A steel rod hangs through a sliding aluminium frame in a screwdriving head. It moves 70 mm through the frame on every cycle and lifts the frame on the way back. The frame needs a bearing for it.

- Datum: frame's top face; the frame is 15 mm thick with a 14 mm through-hole.
- Rod: 10 mm, chromed, guided elsewhere too, so side load is slight.
- A steel sleeve, 16 mm outside, stands on the datum face round the rod and carries up to 37 N.
- Below, a 20 mm washer on the rod lifts the 4.3 kg frame by its underside. That lift must not push the bearing out.
- Two shifts, little attention; 200 a year.

Phosphor bronze runs well on a chromed rod with little care, and a plain bush suits the slight side load. It is turned with outside and bore in one chucking, so the two are concentric.

The outside is 14.05 for a press fit in the 14 hole. Pressing closes the bore by about 0.04, so it is cut to 10.1 and ends with roughly 0.06 play on the rod.

Length is the one real choice: 14 in a 15 mm frame. With the top flush, the lower end stays 1 mm inside. The lifting washer therefore bears on the frame and never touches the bush. Lead-ins of 0.5 mm at both ends start the press fit and the rod.

The model, in build123d:

```python
"""Frame bush. Its lower end is at z = 0; its top, at z = 14, lies flush with the frame's top face."""

from build123d import *

LEAD_IN = 0.5
PRESS = 0.05  # a shaft's oversize in a bored seat
HANGER_D = 10
FRAME_BUSH_D, FRAME_BUSH_L = 14, 14


def stepped(steps, edge=LEAD_IN):
    """The side (radius, height) of a shaft of rising steps (diameter, from, to), its outer corners chamfered."""
    radii, side = [0, *(d / 2 for d, _, _ in steps), 0], []
    for k, (d, low, high) in enumerate(steps, 1):
        r = d / 2
        side += [(r - edge, low), (r, low + edge)] if r - radii[k - 1] > edge + 0.1 else [(r, low)]
        side += [(r, high - edge), (r - edge, high)] if r - radii[k + 1] > edge + 0.1 else [(r, high)]
    return side


def bored(steps, edge=LEAD_IN):
    """The side of a through bore of rising steps, with a lead-in at both mouths."""
    side = [(d / 2, z) for d, low, high in steps for z in (low, high)]
    (r0, z0), (r1, z1) = side[0], side[-1]
    return [(r0 + edge, z0), (r0, z0 + edge), *side[1:-1], (r1, z1 - edge), (r1 + edge, z1)]


def turned(outside, inside=None, mode=Mode.ADD):
    """Revolves a side about Z, solid or round a bore."""
    inside = inside or [(0, outside[0][1]), (0, outside[-1][1])]
    with BuildSketch(Plane.XZ) as section:
        Polygon(*outside, *inside[::-1], align=None)
    revolve(section.sketch, Axis.Z, mode=mode)


FRAME_BUSH_SIDE, FRAME_BUSH_BORE = stepped([(FRAME_BUSH_D + PRESS, 0, FRAME_BUSH_L)]), bored([(HANGER_D + 0.1, 0, FRAME_BUSH_L)])

with BuildPart() as bush:
    turned(FRAME_BUSH_SIDE, FRAME_BUSH_BORE)

result = bush.part
```
